Design the top plate of a four-wheel classroom robot, which carries 0.5 kg of electronics. Origin at its centre, X toward the rear, mm.

- It stands on eight standoffs with M2.5 screws at (±91.5, ±18.5) and (±8, ±36.75).
- Two slotted rails, 20 wide and 145 long, lie on it along Y = ±49. M3 screws hold them at X = -21 and 47.5, and their end caps at X = ±77.8.
- A computer mounts on M2.5 holes, 58 x 49, about the centre. Motor leads must reach it from below.
- A small lidar mounts at X = -58.7, with four M2.5 screws in a square on any circle from 16 to 40.
- The tyres rise past the plate on both sides, their inner faces 126 apart. They move a millimetre or two on their suspension.
- The chassis should stay light, and children handle it.

Yearly need: 1,500.

Tyres 126 mm apart allow a plate 118 mm wide, with 4 mm free on each side. That just carries the rails out to their outer edges. It is 190 mm long, so the end standoffs' screws sit inside the edge.

I use 1.5 mm 5052-H32, about 65 g; steel would weigh nearly three times as much. The rails, 10 mm deep, stiffen the sheet along its length.

A 66 x 57 mm window under the computer lets the leads up. The four computer holes sit on ears that reach into its corners, with 2.15 mm of metal round each hole. For the lidar, four 3 mm slots run diagonally from 7 to 22 mm off its centre, so they take circles from 14 to 44 mm.

Laser cutting makes further holes nearly free, so there are also servo-horn seats, a smaller board's pattern and strap slots. The plate is tumbled for safe edges and anodised black.

CAD program (FreeCAD, mm):

```python
"""Deck."""

import FreeCAD as App
import Part
from FreeCAD import Vector

SHEET = 1.5
M25_HOLE = 2.7
M3_HOLE = 3.2
SIDES = (-1, 1)
END_POST, MID_POST = (91.5, 18.5), (8, 36.75)
COMPUTER = (58, 49)  # Raspberry Pi mounting holes, M2.5
SMALL_COMPUTER_W = 23  # Raspberry Pi Zero mounting holes, 58 x 23
SERVO_CIRCLE, SERVO_BORE = 14, 11  # bus servo horn
DECK_CORNER = [(95, 20), (90, 25), (90, 39.5), (86.5, 43), (86.5, 47.5), (75, 59)]
WINDOW_L, WINDOW_W, WINDOW_EAR = 66, 57, 7.5
FRONT_TONGUE, REAR_TONGUE = 10, 30
LIDAR_X, LIDAR_SLOT = -58.7, (7, 22)
SERVO_XS = (-74.5, 68.2)
CLIP_X, CLIP_YS = 43.2, (22.7, 35.6)
SIDE_HOLES, FRONT_HOLES = [(21.8, 40), (36.6, 40)], [(-88, 0), (-56, -23.5), (-56, 23.5)]
LIDAR_CABLE_X, REAR_CABLE_X = -45.3, 48.2
BOARD_SLOT_Y = 10.6
CORNER_SLOTS = [((77.3, 34.4), 6.8, 6, 90), ((50.8, 38), 11, 3, 90), ((63.8, 41.5), 11, 3, 0), ((CLIP_X, sum(CLIP_YS) / 2), 11.2, 3, 90)]
REAR_SLOTS = [((37.8, BOARD_SLOT_Y), 16.5, 4, 0), ((56.6, BOARD_SLOT_Y), 13, 4, 0), ((80, BOARD_SLOT_Y), 13, 4, 0), ((SERVO_XS[1], COMPUTER[1] / 2), 26, 3, 0)]
RAIL_L = 145
RAIL_Y = 49
RAIL_SCREW_XS = (-21, 47.5)
CAP_SCREW_X = 5.3
Z = Vector(0, 0, 1)


def both(*points):
    """The points and their images across the X axis."""
    return [(x, s * y) for x, y in points for s in SIDES]


def quad(*points):
    """The points and their images across both axes."""
    return both(*[(s * x, y) for x, y in points for s in SIDES])


def closed(half):
    """A closed outline from its half on +Y, which runs toward -X."""
    return half + [(x, -y) for x, y in reversed(half)]


def prism(points):
    """A polygon extruded through the sheet."""
    corners = [Vector(x, y, 0) for x, y in points]
    return Part.Face(Part.makePolygon(corners + corners[:1])).extrude(Z * SHEET)


def uprights(shape):
    """The edges that run through the sheet."""
    return [e for e in shape.Edges if e.BoundBox.ZLength > SHEET / 2]


def holes(points, radius):
    """A cylinder at each point."""
    return [Part.makeCylinder(radius, SHEET, Vector(x, y, 0)) for x, y in points]


def slot(middle, length, width, angle):
    """A round-ended slot of the given overall length."""
    r, c = width / 2, (length - width) / 2
    a, b, d, e = Vector(-c, -r, 0), Vector(c, -r, 0), Vector(c, r, 0), Vector(-c, r, 0)
    outline = Part.Wire([
        Part.LineSegment(a, b).toShape(),
        Part.Arc(b, Vector(c + r, 0, 0), d).toShape(),
        Part.LineSegment(d, e).toShape(),
        Part.Arc(e, Vector(-c - r, 0, 0), a).toShape(),
    ])
    shape = Part.Face(outline).extrude(Z * SHEET)
    shape.Placement = App.Placement(Vector(middle[0], middle[1], 0), App.Rotation(Z, angle))
    return shape


ear_x, ear_y = WINDOW_L / 2 - WINDOW_EAR, WINDOW_W / 2 - WINDOW_EAR


def is_ear(edge):
    """Whether an upright edge is an inner corner of the window's ears."""
    p = edge.CenterOfMass
    return abs(p.x) < ear_x + 0.1 and abs(p.y) < ear_y + 0.1


window = prism(closed([(ear_x, REAR_TONGUE / 2), (WINDOW_L / 2, REAR_TONGUE / 2), (WINDOW_L / 2, ear_y), (ear_x, ear_y), (ear_x, WINDOW_W / 2),
                       (-ear_x, WINDOW_W / 2), (-ear_x, ear_y), (-WINDOW_L / 2, ear_y), (-WINDOW_L / 2, FRONT_TONGUE / 2), (-ear_x, FRONT_TONGUE / 2)]))
window = window.makeFillet(0.8, [e for e in uprights(window) if not is_ear(e)])
window = window.makeFillet(3.5, [e for e in uprights(window) if is_ear(e)])

plate = prism(closed(DECK_CORNER + [(-x, y) for x, y in reversed(DECK_CORNER)]))
plate = plate.makeFillet(1.5, uprights(plate))

cuts = [window]
cuts += holes(quad(END_POST, MID_POST, (COMPUTER[0] / 2, COMPUTER[1] / 2), *SIDE_HOLES), M25_HOLE / 2)
cuts += holes(both(*[(x, RAIL_Y) for x in RAIL_SCREW_XS]) + quad((RAIL_L / 2 + CAP_SCREW_X, RAIL_Y)), M3_HOLE / 2)

# Cable holes and accessory slots, alike at the four corners
for middle, length, width, angle in CORNER_SLOTS:
    cuts += [slot(p, length, width, angle) for p in quad(middle)]
cuts += holes(quad(*[(CLIP_X, y) for y in CLIP_YS]), 1.5)
cuts += [slot((s * COMPUTER[0] / 2, 0), 5.4, 2.5, 90) for s in SIDES]

# A servo horn seat at each end
for x in SERVO_XS:
    cuts += holes([(x, 0)], SERVO_BORE / 2)
    screw = Part.makeCylinder(1.7, SHEET, Vector(x - (SERVO_CIRCLE / 2 - 0.2), 0, 0))
    cuts += [screw.rotated(Vector(x, 0, 0), Z, angle) for angle in (0, 90, 180, 270)]

# Front: the lidar's crossed slots and cable holes
cuts += holes([(LIDAR_X, 0)], 2.5)
lidar_slot = slot((LIDAR_X + sum(LIDAR_SLOT) / 2, 0), LIDAR_SLOT[1] - LIDAR_SLOT[0] + 3, 3, 0)
cuts += [lidar_slot.rotated(Vector(LIDAR_X, 0, 0), Z, angle) for angle in (45, 135, 225, 315)]
lidar_cable = Part.makeBox(5, 10, SHEET, Vector(LIDAR_CABLE_X - 2.5, -5, 0))
cuts.append(lidar_cable.makeFillet(1, uprights(lidar_cable)))
cuts += holes(FRONT_HOLES, 1.25)

# Rear: slots for boards and a battery box
for middle, length, width, angle in REAR_SLOTS:
    cuts += [slot(p, length, width, angle) for p in both(middle)]
cuts += holes(both(*[(COMPUTER[0] * k, SMALL_COMPUTER_W / 2) for k in (0.5, 1.5)]), 1.45)
cuts += holes([(REAR_CABLE_X, 0)], 3.1)

result = plate.cut(cuts).removeSplitter()
Part.show(result)
```
